- Four of these carry a machine's lifting bed, each from the nut on one upright screw.
- Datum: the screw's axis; x points to the bed.
- Nut: body 32 mm across, rising from a flange that bears from below. The flange has M5 threads at y = ±21 and is 36 mm wide along x.
- Bed: a 30 mm wide steel tube lies on top, centred at x = 159, with M6 screws coming down through it at y = ±15.
- Between them is a wall with an upright slot 68 mm wide.
- Cables rise from 31 mm behind the screw's axis.
- Load: bed and work weigh 63 kg, so 155 N each. The bed end may sink 0.5 mm at most.
- Dust and smoke; the part isn't painted with the frame.
- 2,000 a year.

Stiffness settles this part. As a cantilever of 159 mm with 155 N at its end, a plate 58 mm wide and 8 mm thick sinks 155 x 159³ / (3 x 205,000 x 2,475) = 0.41 mm. At 6 mm thickness it would sink almost 1 mm. Its 24.6 N m gives 50 MPa at the M6 holes or, if the nut holds it, 160 MPa beside the nut's holes; S235 bears both.

The 58 mm width leaves 5 mm to each side of the wall's slot. The plate ends 24 mm behind the screw's axis, clear of the cables.

A 32.5 mm hole passes the nut's body, and two 5.5 mm holes take its screws from above. The M6 threads are cut in the plate itself; 8 mm gives eight turns, so nobody has to hold a nut under the bed.

It is a flat laser-cut blank in S235, tapped in a jig, tumbled and zinc plated against the smoke.

CAD program (CadQuery, mm):

```python
"""Lift arm. The origin is on the screw's axis, at the plate's underside; x points away from the bed here, so the bed's holes lie at x = -159."""

import cadquery as cq

SIDES = (-1, 1)
CLEAR = {3: 3.4, 4: 4.5, 5: 5.5, 6: 6.6}  # ISO 273 clearance holes
SMALL_TUBE = 30
TABLE = (1000, 730, 22)
TABLE_PLAY = 1
BED_X = (TABLE[0] - SMALL_TUBE) / 2 + TABLE_PLAY
LIFT_X = 645
LIFT_NUT = (52, 10, 32, 22)
ARM = (58, 8)
ARM_SCREW = 15
NUT_SCREW = 21

reach = LIFT_X - BED_X

result = (
    cq.Workplane("XY")
    .center(-reach / 2, 0)
    .rect(reach + 48, ARM[0])
    .extrude(ARM[1])
    .edges("|Z")
    .fillet(6)
    .faces(">Z")
    .workplane(origin=(0, 0, 0))
    .pushPoints([(0, 0)])
    .hole(LIFT_NUT[2] + 0.5)
    .pushPoints([(0, s * NUT_SCREW) for s in SIDES])
    .hole(CLEAR[5])
    .pushPoints([(-reach, s * ARM_SCREW) for s in SIDES])
    .hole(6)
)
```
